The fan of a window robot needs a front disc on its open impeller, so that air can't spill over the blades. Heights are from the plane of the blade tips, negative toward the inlet.

- Impeller: PC-ABS, 73 mm across, nine curved blades 1.15 mm thick at their tips, from radius 13 to 35.6 mm. Seen from its back it turns anticlockwise; with angles counted the same way, the middle of the first blade is an arc through radius 13.6 mm at 0°, 24 mm at −36° and 34.9 mm at −63°.
- Housing: flat face at −2.0 mm, with a ring groove round the inlet from radius 11.6 to 13.6 mm, its floor at −4.4 mm.
- Well round it: radius 39 mm.
- 20,000 rpm, one way, for the robot's life.
- Pressure across the fan 2.8 kPa, with 2.5 l/s drawn through the cloths; little of the air may leak back to the inlet.
- It turns with the impeller and must not upset its balance.

At 20,000 rpm the rim moves at 76 m/s. For a thin disc with a hole, the stress at the eye is about 0.84 × 1,150 × 76² = 5.6 MPa, so a plastic disc 1.6 mm thick will do. I mould it in PC-ABS like the impeller, because the same plastic welds to itself.

Nine curved grooves, 0.4 mm deep and 1.25 mm wide, take the blade tips. They centre the disc before ultrasonic welding and leave it only one set of places to sit, which helps the balance. Their play of 0.05 mm a side can still set the 7 g disc off by 0.35 g mm, so the impeller must be balanced after the weld, by milling the bead on its back.

Flat blade tips on flat groove floors would leave the weld no sure place to start. So each floor has a ridge along its middle, 0.25 mm high with a 60° point, that melts first. Its section is 0.036 mm², and the play beside the blade holds 2 × 0.05 × 0.4 = 0.04 mm², so the melt has room and the tips can sink to the floors. Until then they stand 0.15 mm deep in the grooves, which still centres the disc.

Leakage is settled at the eye. A collar 1.2 mm thick and 2.5 mm long hangs into the housing's groove, with 0.4 mm free on either side and 0.7 mm below. Air on its way back must pass both gaps and turn between them. What gets through still isn't little. The gaps measure 34 and 30 mm², which in a row act like one of 22 mm², and at 2.8 kPa they pass about 0.6 × 22 mm² × 68 m/s = 0.9 l/s, a quarter of the 3.4 l/s that the impeller then moves. That misses the need, and closer gaps between hard walls could rub. So the housing must get a ring of soft foam, 1 mm thick, on the groove's floor, in which the collar wears its own track, as in vacuum cleaners. A gap of 0.1 mm left there measures 8 mm² and passes about 0.3 l/s, a tenth of what the impeller then moves. Whether the collar stays cool while it wears in must be tried on the first fans; until then the motor must have the power for 3.4 l/s. The disc itself clears the housing by 0.8 mm. Its outside matches the impeller's 73 mm, so no edge stands out into the well.

The model, in build123d:

```python
"""Impeller shroud. The impeller's front disc: grooves set it on the blades for welding, and its collar runs in the inlet's groove.

Z = 0 is the disc's face toward the inlet, 1.2 mm on the inlet's side of the blade tips."""

import math
from build123d import *

RIB = 1.2
IMPELLER_R = 36.5
EYE_R = 12
BLADES = 9
DISC_T = 1.6
BLADE_SINK = 0.4
RIDGE_H = 0.25  # melts first in the weld, and lets the blade tips down to the groove's floor
COLLAR_H = 2.5


def polar(r, degrees):
    return r * math.cos(math.radians(degrees)), r * math.sin(math.radians(degrees))


CAMBER = [polar(EYE_R + 1.6, 0), polar(24, -36), polar(IMPELLER_R - 1.6, -63)]  # the middle of a blade


def turned(*points):
    """The solid that a profile of (r, z) sweeps round Z."""
    with BuildPart() as part:
        with BuildSketch(Plane.XZ):
            Polygon(*points, align=None)
        revolve(axis=Axis.Z)
    return part.part


def blade_outline(t):
    """One blade, swept back against the fan's way of turning."""
    with BuildSketch() as plan:
        with BuildLine(mode=Mode.PRIVATE):
            camber = ThreePointArc(*CAMBER)
        SlotArc(camber, t)
    return plan.sketch


def weld_ridge():
    """The ridge along the middle of one groove's floor, with a point of 60 degrees; it is rooted 0.1 mm under the floor."""
    foot = (RIDGE_H + 0.1) * math.tan(math.radians(30))
    with BuildPart() as ridge:
        with BuildLine():
            camber = ThreePointArc(*CAMBER)
        with BuildSketch(Plane(camber @ 0, x_dir=(0, 0, 1), z_dir=camber % 0)):
            Polygon((-0.1, -foot), (RIDGE_H, 0), (-0.1, foot), align=None)
        sweep()
    return ridge.part.moved(Pos(0, 0, DISC_T - BLADE_SINK))


with BuildPart() as part:
    add(turned((EYE_R, -COLLAR_H), (EYE_R + RIB, -COLLAR_H), (EYE_R + RIB, 0), (IMPELLER_R, 0), (IMPELLER_R, DISC_T), (EYE_R, DISC_T)))
    with BuildSketch(Plane.XY.offset(DISC_T)):
        with PolarLocations(0, BLADES):
            add(blade_outline(RIB + 0.05))
    extrude(amount=-BLADE_SINK, mode=Mode.SUBTRACT)
    with PolarLocations(0, BLADES):
        add(weld_ridge())

result = part.part
```
